When a robot's welding torch hits something, this piece, which carries the torch, must leave its seat by 7 mm or tilt by 7° any way, and afterwards return to exactly the same place. Heights count from the seat's flat face toward the torch: the hardened seat has a 45° cone, 56 mm wide at −4 mm and 48 mm at 0, then the flat down to a 44 mm mouth; a spring of 39 mm outside diameter presses from behind at −4 mm with 270 N, inside a 60 mm housing. A fixed 6 mm ball at 24 mm radius and −8 mm must stop it turning, an insulating bush of 33.9 mm with a collar at +14 mm is bonded in to hold the torch, and 1,200 are needed yearly.

Two surfaces bring the torch back: a cone that centres it and a flat that squares it. Both must outlast many knocks, so the plate is 100Cr6, turned, hardened to 60 HRC, and ground on cone and face in one pass, which keeps them true to each other.

The flange is 54 mm across, 3 mm clear of the housing. It tilts over its rim, at 270 N × 27 mm = 7.3 N·m. A pocket of 40 mm, 6 mm deep, keeps the spring centred.

A slot 6.03 mm wide, open to the outside, holds the ball with 0.03 mm of play. Against a ball the plate can still tilt any way.

The neck is 39 mm outside, 2.5 mm clear of the mouth for the tilt, and reaches the bush's collar at +14 mm. Its 34 mm bore leaves 0.05 mm all round for the adhesive.

The model, in CadQuery:

```python
"""Wobble plate. Heights here count from the robot's tool flange toward the torch; the seat's flat face, the brief's zero, is at z = 34."""

import cadquery as cq

SENSOR_END = 41
SENSOR_TRAVEL = 7
SENSOR_BORE, SEAT_RING, WOBBLE_AT, WOBBLE_THICK, WOBBLE_NECK = 60, 58, 24, 10, 39
SPRING_POCKET = 40
SPRING_TOP = 30
COLLAR_AT = SENSOR_END + SENSOR_TRAVEL
STEM = 34
CLOCK_BALL = 6
CLOCK_PIN_AT = 24
CLOCK_ANGLE = 225
WOBBLE_SEAT = WOBBLE_AT + WOBBLE_THICK
WOBBLE_RIM, WOBBLE_FACE = (SEAT_RING - 4, WOBBLE_SEAT - 3), (SEAT_RING - 10, WOBBLE_SEAT)
NECK_FILLET = 1
POCKET_FILLET = 0.5
CLOCK_SLOT = CLOCK_BALL + 0.03
CLOCK_SLOT_END = CLOCK_PIN_AT - 2
CLOCK_SLOT_DEPTH = WOBBLE_THICK + 1.5

plate = (
    cq.Workplane("XZ")
    .moveTo(SPRING_POCKET / 2, WOBBLE_AT)
    .lineTo(WOBBLE_RIM[0] / 2, WOBBLE_AT)
    .lineTo(WOBBLE_RIM[0] / 2, WOBBLE_RIM[1])
    .lineTo(WOBBLE_FACE[0] / 2, WOBBLE_FACE[1])
    .lineTo(WOBBLE_NECK / 2 + NECK_FILLET, WOBBLE_SEAT)
    .tangentArcPoint((WOBBLE_NECK / 2, WOBBLE_SEAT + NECK_FILLET), relative=False)
    .lineTo(WOBBLE_NECK / 2, COLLAR_AT)
    .lineTo((STEM + 1) / 2, COLLAR_AT)
    .lineTo(STEM / 2, COLLAR_AT - 0.5)
    .lineTo(STEM / 2, SPRING_TOP)
    .lineTo(SPRING_POCKET / 2 - POCKET_FILLET, SPRING_TOP)
    .tangentArcPoint((SPRING_POCKET / 2, SPRING_TOP - POCKET_FILLET), relative=False)
    .close()
    .revolve(360, (0, 0, 0), (0, 1, 0))
)

# the ball in it keeps the torch from turning
slot = (
    cq.Workplane("XY", origin=(0, 0, WOBBLE_AT))
    .center((CLOCK_SLOT_END + SENSOR_BORE) / 2, 0)
    .slot2D(SENSOR_BORE - CLOCK_SLOT_END + CLOCK_SLOT, CLOCK_SLOT)
    .extrude(CLOCK_SLOT_DEPTH)
    .rotate((0, 0, 0), (0, 0, 1), CLOCK_ANGLE)
)

result = plate.cut(slot)
```
